The camera head of an ROV turns under a fixed, oil-filled box that holds the pan motor. This note is for the box. Datum: the pan axis, with z = 0 at the box's underside and y aft.

From below comes the head's 20 mm shaft, with a shoulder at z = -2. It runs in a lip seal 20 x 35 x 7 and a bush 20 x 23 x 15. The gear motor stands at z = 26: body 40 mm wide, y = -20 to 38, 35 mm high, with a 32 mm motor on to y = 90, and a hub up to z = 72. Two M4 screws at x = ±15, y = 28 hold it. A lid with a flat gasket closes the box at z = 102, by M6 screws at x = ±36, y = -36 and 102. A hood needs M5 threads on the port face, x = 46, at y = 10, z = 34 and 74.

Torque reaches 15 N m; the head weighs about 9 kg. Sea water outside, 0.7 bar more inside. Twelve a year.

Seal, bush and motor must share one axis, so I mill the box from a single block of 6061 and cut the seats for all three in its floor.

The block is 92 x 158 x 102 mm. Its cavity is 56 mm wide and 128 mm long, which leaves 8 mm beside the motor's body and 8 mm beyond its end. The floor is 26 mm thick. It holds the 7 mm seal and the 15 mm bush one above the other, and gives the M4 screws 12 mm of thread.

The side walls are 18 mm. That is more than 0.7 bar asks, but it gives the gasket a 15 mm land and keeps the hood's M5 holes blind, with 6 mm left behind them. The motor's screws stand 30 mm apart, so 15 N m puts about 500 N on each. A shallow panel, 4 mm deep, is cut into the front face.

The model, in build123d:

```python
"""Pan box. x and y are from the pan axis, x to port and y aft; the box's underside, the note's z = 0, lies at z = 624 here."""

import math
from collections import namedtuple
from build123d import *

PAN_BOX_W, PAN_BOX_FRONT, PAN_BOX_REAR, PAN_BOX_FOOT, PAN_BOX_TOP, PAN_FLOOR = 92, -46, 112, 624, 726, 650
PITCH = {2.5: 0.45, 3: 0.5, 4: 0.7, 5: 0.8, 6: 1, 8: 1.25, 10: 1.5, 12: 1.75}
UP = (0, 0, 1)
DOWN = (0, 0, -1)
STARBOARD = (-1, 0, 0)
SIDES = (1, -1)


def outline(corners, plane=Plane.XY):
    """A polygon; a third number at a corner is its radius."""
    points = [Vector(*c[:2]) for c in corners]
    runs = []
    for k, corner in enumerate(corners):
        here, radius = points[k], corner[2] if len(corner) > 2 else 0
        back, on = (points[k - 1] - here).normalized(), (points[(k + 1) % len(points)] - here).normalized()
        half = math.radians(back.get_angle(on)) / 2
        leg = radius / math.tan(half)
        runs.append((here + back * leg, radius and here + (back + on).normalized() * (radius / math.sin(half) - radius), here + on * leg))
    return face_of(runs, plane)


def face_of(runs, plane):
    edges = []
    for (start, middle, end), following in zip(runs, runs[1:] + runs[:1]):
        if isinstance(middle, Vector):
            edges.append(Edge.make_three_point_arc(start, middle, end))
        if (following[0] - end).length > 1e-6:
            edges.append(Edge.make_line(end, following[0]))
    return plane * Face(Wire(edges))


def box_outline(x0, x1, y0, y1, radius=0, plane=Plane.XY):
    return outline([(x0, y0, radius), (x1, y0, radius), (x1, y1, radius), (x0, y1, radius)], plane)


Bore = namedtuple("Bore", "at along d depth kind fine", defaults=[None])


def bores(points, along, d, depth, kind="drill", fine=None):
    return [Bore(Vector(p), Vector(along), d, depth, kind, fine) for p in points]


def level(points, z):
    return [(x, y, z) for x, y in points]


def pitch_of(hole):
    return hole.fine or PITCH[hole.d]


def drilled_depth(hole):
    return hole.depth + 2.5 * pitch_of(hole)


def cutters(holes):
    """What the holes take away."""
    out = []
    for hole in holes:
        plane = Plane(hole.at, z_dir=hole.along)
        if hole.kind in ("sink", "lead"):
            out.append(Solid.make_cone(hole.d / 2, hole.d / 2 - hole.depth * math.tan(math.radians(45 if hole.kind == "sink" else 30)), hole.depth, plane))
        else:
            out.append(Solid.make_cylinder(hole.d / 2, hole.depth, plane))
        if hole.kind == "tap":
            out.append(Solid.make_cylinder((hole.d - pitch_of(hole)) / 2, drilled_depth(hole), plane))
        if hole.kind == "dowel":
            out.append(Solid.make_cylinder(round(hole.d - 0.2, 1) / 2, hole.depth + 1, plane))
    return out


PAN_BOLTS = [(s * 36, y) for s in SIDES for y in (-36, 102)]
WORM_BOLTS = [(s * 15, 28) for s in SIDES]
PAN_BOX_HOLES = (bores([(0, 0, PAN_BOX_FOOT)], UP, 35, 7, "seat") + bores([(0, 0, PAN_BOX_FOOT)], UP, 23, PAN_FLOOR - PAN_BOX_FOOT, "seat")
                 + bores(level(PAN_BOLTS, PAN_BOX_TOP), DOWN, 6, 16, "tap") + bores(level(WORM_BOLTS, PAN_FLOOR), DOWN, 4, 12, "tap"))
PAN_COVER_Y = 10
PAN_COVER_Z = 678
PAN_COVER_BOLT = 20
PAN_COVER_TAPS = bores([(PAN_BOX_W / 2, PAN_COVER_Y, PAN_COVER_Z + s * PAN_COVER_BOLT) for s in SIDES], STARBOARD, 5, 10, "tap")

half = PAN_BOX_W / 2
with BuildPart() as box:
    extrude(box_outline(-half, half, PAN_BOX_FRONT, PAN_BOX_REAR, 6, Plane.XY.offset(PAN_BOX_FOOT)), PAN_BOX_TOP - PAN_BOX_FOOT)
    extrude(box_outline(-28, 28, -30, 98, 10, Plane.XY.offset(PAN_FLOOR)), 100, mode=Mode.SUBTRACT)
    extrude(box_outline(-33, 33, PAN_BOX_TOP - 44, PAN_BOX_TOP - 10, 4, Plane.XZ.offset(-PAN_BOX_FRONT)), 4, both=True, mode=Mode.SUBTRACT)
    add(cutters(PAN_BOX_HOLES + PAN_COVER_TAPS), mode=Mode.SUBTRACT)

result = box.part
```
